- Closes the top of a bearing housing under a wafer chuck and keeps the bearings' spring washer compressed.
- Datum: the housing's top face, on the spindle's axis.
- Housing: 28 mm wide, reaching 15 mm to the front and 21 to the rear. It has a 16 mm bore and four M2.5 threads, 5 mm deep, on 20 x 20 mm.
- Wave washer: 12.8 to 15.6 mm across. It lies in the bore just under the datum and pushes up with 20 N.
- Spindle: 8 mm, turning at up to 120 rpm. It must not be touched, yet the bearing should be covered as far as possible, because wafers lie above.
- The chuck's hub, 14 mm across, turns 8.1 mm above the datum.
- Clean, dry room. 200 pieces a year.

A flat plate does all of this, so I cut it by laser from 2 mm sheet of 304 stainless. It needs no machining; tumbling takes off the burrs and passivating finishes it.

The middle hole is 9 mm. That leaves 0.5 mm round the spindle, so nothing rubs, and it covers the washer and nearly all of the bearing.

The washer's 20 N bends the plate most across that hole, where 27 - 9 = 18 mm of width is left. Half the force acts on each side, about 5.5 mm inside the screws: 10 x 5.5 / (18 x 2² / 6) = 4.6 N/mm², which is very little.

At this thickness a 6 mm screw still has 4 mm of thread in the housing. Its head ends 4.5 mm up, well below the hub. The outline is 27 mm square and stays 0.5 mm inside the housing's sides.

The model, in build123d:

```python
"""Spindle cap."""

from build123d import *

SIDES = (-1, 1)
CLEAR = {2: 2.2, 2.5: 2.7, 3: 3.4, 4: 4.5}
BEARING_CAP_T = 2
CAP_L, CAP_R = 27, 2
SPINDLE_CAP_SCREWS = 20
SPINDLE_CAP_HOLE = 9


def square(along, across, x=0, y=0):
    return [(x + i * along / 2, y + j * across / 2) for i in SIDES for j in SIDES]


with BuildPart() as cap:
    with BuildSketch():
        RectangleRounded(CAP_L, CAP_L, CAP_R)
        Circle(SPINDLE_CAP_HOLE / 2, mode=Mode.SUBTRACT)
        with Locations(*square(SPINDLE_CAP_SCREWS, SPINDLE_CAP_SCREWS)):
            Circle(CLEAR[2.5] / 2, mode=Mode.SUBTRACT)
    extrude(amount=BEARING_CAP_T)

result = cap.part
```
